- Removable strip that closes the bottom of a robot's rear cover wall, under two hose inlets. With it off, the cover lifts straight up past the pipes.
- Datum: middle of the wall's lower edge; x sideways, z up, in mm.
- The gap to fill is 279 wide and 48.5 high, open at the bottom, in a 2 mm wall. Above it the wall has an oval opening whose ends have a radius of 67 about (±74, 76).
- Couplings up to Ø104 stand out behind the wall at z = 76 and spread to x = ±136. The strip goes on and off with them in place.
- A steel frame lies flush behind the wall, outward from x = ±122 up to z = 30, with M4 threads at (±130, 24).
- It carries no load but hose spray and careless boots.
- 120 a year.

The strip should look like part of the wall, so it has the wall's thickness: 2 mm DC01, laser-cut, edges brushed, folded once, powder-coated.

It measures 278 × 48 mm, which leaves a seam of 0.5 mm at each end and on top. Its upper side continues the oval opening, so the couplings keep the same room as in the wall and the strip draws off rearward past them.

This makes a shallow U. In the middle a web 9 mm high remains, and the two ends rise to narrow horns, about 4 mm wide at their tips. The frame backs both ends below the horns, but nothing backs the 244 mm between. There a plain web doesn't stand up to a boot: its section of 9 × 2 mm has a modulus of 6 mm³, so about 20 N in the middle brings it to 200 MPa, where DC01 yields. Firmly held ends raise that only to some tens of newtons. So the strip has a lip folded inward along its lower edge, 20 mm deep over the wall's thickness and 240 mm long, with a relief slot at each end. Web and lip make an L, which also bends a little up or down under a push from behind; with that counted its modulus is about 110 mm³, and it takes about 370 N.

The lip ends 2 mm short of the frame on each side and passes 22 mm under the couplings, so the strip still draws off straight rearward. The fold needs a narrow die, 12 mm at most, since the web gives it only 9 mm to rest on.

The screws sit in the two ends that the frame backs, at (±130, 24), in Ø4.5 holes. About 7 mm of metal remains between each hole and the curve. Two screws are enough, since a boot presses the ends against the frame, and they make it quick to remove.

CAD program (OpenSCAD, mm):

```openscad
// Tail sill. Drawn lying flat: x sideways and y up from the middle of its lower edge (y is the brief's z); z runs rearward through its thickness.

$fn = 96;

SIDES = [1, -1];  // the strip's two ends
COVER_T = 2;
SILL = [278, 48];
SILL_SCREWS = [for (s = SIDES) [s * 130, 24]];
SILL_LIP = [240, 20];  // length, and depth over the wall's thickness
LIP_BEND = 2;  // the bend's inner radius
LIP_SLOT = [2, 5];  // the relief at each end of the lip: its width, and its height to just past the bend
PIPE_Z = 76;
INLET = [282, 134];
CLEAR_4 = 4.5;
eps = 0.01;

function arc(centre, r, from, to, steps = 24) =
    [for (i = [0:steps]) let (a = from + (to - from) * i / steps) centre + r * [cos(a), sin(a)]];

module inlet_opening() {
    r = INLET[1] / 2;
    hull()
        for (s = SIDES)
            translate([s * (INLET[0] / 2 - r), PIPE_Z])
                circle(r, $fn = 360);
}

module web() {
    linear_extrude(COVER_T)
        difference() {
            translate([-SILL[0] / 2, 0])
                square(SILL);
            inlet_opening();
            // makes room for the bend, and leaves the slots
            square([SILL_LIP[0] + 2 * LIP_SLOT[0], 2 * LIP_SLOT[1]], center = true);
            for (p = SILL_SCREWS)
                translate(p)
                    circle(d = CLEAR_4);
        }
}

// the lip stiffens the web against boots
module lip() {
    top = LIP_SLOT[1] + eps;
    end = COVER_T - SILL_LIP[1];
    bend = [COVER_T + LIP_BEND, -LIP_BEND];
    rotate([90, 0, 90])
        linear_extrude(SILL_LIP[0], center = true)
            polygon(concat(
                arc(bend, COVER_T + LIP_BEND, 180, 90),
                [[top, COVER_T], [top, 0]],
                arc(bend, LIP_BEND, 90, 180),
                [[COVER_T, end], [0, end]]
            ));
}

union() {
    web();
    lip();
}
```
